Top ring of the clamped stator stack in a turbomolecular pump, 500 a year.

- Job: press the first stator row's rim down, centre it, and surround the first rotor row.
- Datum: top face of the stator rim, which is sheet 1.5 mm thick and 319.8 mm across.
- Under that sheet lies another ring, 320 mm across for the first 3 mm down, to be centred on.
- Rotor blades 300 mm across spin from +12.5 to +34.5 mm.
- The casing's bore is 344 mm. Its flat shoulder, 304 mm inside, is at +38.5 mm and must not touch metal; the stack's height may stray by 0.42 mm.
- A 6 mm rubber ring, 308 mm inside diameter, between spacer and shoulder gives about 6 kN.
- In a rotor burst this ring is the first barrier.
- Corrosive gas.

The ring is turned from aluminium 6061-T6 ring stock and nickel plated against the gas. All its working faces are round or flat, so a lathe does everything.

It is 38 mm high, which leaves 0.5 mm under the casing's shoulder: more than the stack can stray. The rubber ring sits in a groove 7.6 mm wide and 4.2 mm deep in the top face. With the gap that makes 4.7 mm of room for a 6 mm cord, a squeeze of 22%.

Below, a lip reaches 3 mm down. It passes the 1.5 mm sheet and, above its 0.5 mm chamfer, grips 1 mm of the ring beneath, with 0.06 mm of play on the radius, so one lip centres both.

The 304 mm bore clears the blade tips by 2 mm. The outside is 337 mm across: a wall of 16.5 mm to slow fragments, with 3.5 mm free inside the casing.

CAD program (FreeCAD, mm):

```python
"""Inlet spacer."""

import FreeCAD as App
import Part
from FreeCAD import Vector

CLAMP_Z = 356
STACK_GAP = 0.5
STACK_GROOVE_R = 154
STACK_GROOVE = (7.6, 4.2)
REGISTER_R = 169  # inside of the housing's lip round the stack's foot; all rings of the stack stay 0.5 mm within it
STATORS = {"inlet": ((316,), 54, 22, 40, 1.5), "upper": ((287,), 63, 23, 34, 1.5),
           "middle": ((265.5, 244), 74, 31, 27, 1.2), "lower": ((227, 210, 193), 88, 29, 20, 1.2)}
SPACER_R = 152
STATOR_R = 160
NEST = 3


def section(points):
    """Half section about z. A point is (r, z) or (r, z, chamfer)."""
    corners = [Vector(p[0], 0, p[1]) for p in points]
    outline = []
    for i, (r, z, *size) in enumerate(points):
        corner = corners[i]
        if size:
            before = (corners[i - 1] - corner).normalize()
            after = (corners[(i + 1) % len(corners)] - corner).normalize()
            outline += [corner + before * size[0], corner + after * size[0]]
        else:
            outline.append(corner)
    return Part.Face(Part.makePolygon(outline + outline[:1]))


def turned(profile):
    return section(profile).revolve(Vector(0, 0, 0), Vector(0, 0, 1), 360)


def groove(r, z, w, h):
    """A groove in a face that looks up, as met going inward."""
    return [(r + w, z), (r + w, z - h), (r, z - h), (r, z)]


RIMS = sorted(z for rims, *_ in STATORS.values() for z in rims)


def spacer_profile(kind):
    """The ring that stands on a stator of this kind; its lip nests over the ring below."""
    z = STATORS[kind][0][-1] + STATORS[kind][4]
    h, outer = min(above for above in RIMS + [CLAMP_Z - STACK_GAP] if above > z) - z, REGISTER_R - 0.5
    top = ([(outer, h, 1), *groove(STACK_GROOVE_R, h, *STACK_GROOVE)] if kind == "inlet" else
           [(outer, h - NEST, 0.5), (STATOR_R, h - NEST), (STATOR_R, h)])
    return [(SPACER_R, 0), (STATOR_R + 0.06, 0), (STATOR_R + 0.06, -NEST, 0.5), (outer, -NEST, 0.5), *top, (SPACER_R, h)]


kind = "inlet"

result = turned(spacer_profile(kind))
Part.show(result)
```
